- 400,000 a year of one small piece that keeps moving limbs on their pivots in a toy robot. It is used at two hips and two shoulders.
- Datum: the pivot's axis and its end shoulder. From the shoulder stands a friction peg for a 2.5 mm socket, 2.5 mm long.
- Hip: holds a link whose hole is 3.8 mm across; the pivot's shoulder stands 0.2 mm above the link.
- Shoulder: holds an arm whose opening is up to 4.6 mm high. The piece sits in a round well 6.2 mm across, and another part covers the well 2.7 mm above the pivot's shoulder.
- The limbs turn under it; it stays still.
- Must hold a 15 N pull, and come off by hand for rebuilding.

One size has to serve both places, so the shoulder's well sets the outside and the larger opening sets the least width. At 5.6 mm the cap, when centred, leaves 0.3 mm all round in the well and still overlaps the 4.6 mm opening by 0.5 mm above and below. On the link it overlaps by 0.9 mm.

It is 2.6 mm high, just under the cover, and so uses the peg's full length. The 2.5 mm hole goes right through. The peg can't bottom, and the cap always lands on the pivot's shoulder, which keeps the limb's play independent of how hard it is pushed on.

I mould it in ABS, parted at its flat back. The side tapers by 0.8° and the outer edge is broken. The grip comes from the lands on the peg, so this hole stays plain and round, with a lead-in at the back. Whether it holds 15 N has to be tested on the first shots.

The part in CadQuery (millimetres):

```python
"""Retaining cap."""

import math
import cadquery as cq

DRAFT = 1.0
LEAD_IN = 0.3
PEG = 2.5
CAP = 5.6
CAP_HEIGHT = 2.6

top_radius = CAP / 2 - (CAP_HEIGHT - 0.5) * math.tan(math.radians(DRAFT))

# A boss with a broken edge
cap = (
    cq.Workplane("XZ")
    .polyline([(0, 0), (CAP / 2, 0), (top_radius, CAP_HEIGHT), (0, CAP_HEIGHT)])
    .close()
    .revolve(360, (0, 0), (0, 1))
    .faces(">Z")
    .edges()
    .fillet(LEAD_IN)
)

# Peg socket, with its lead-in at the bottom
cap = (
    cap.faces(">Z")
    .workplane(origin=(0, 0, 0))
    .hole(PEG)
    .faces("<Z")
    .edges(cq.selectors.RadiusNthSelector(0))
    .chamfer(LEAD_IN * 0.7)
)

result = cap
```
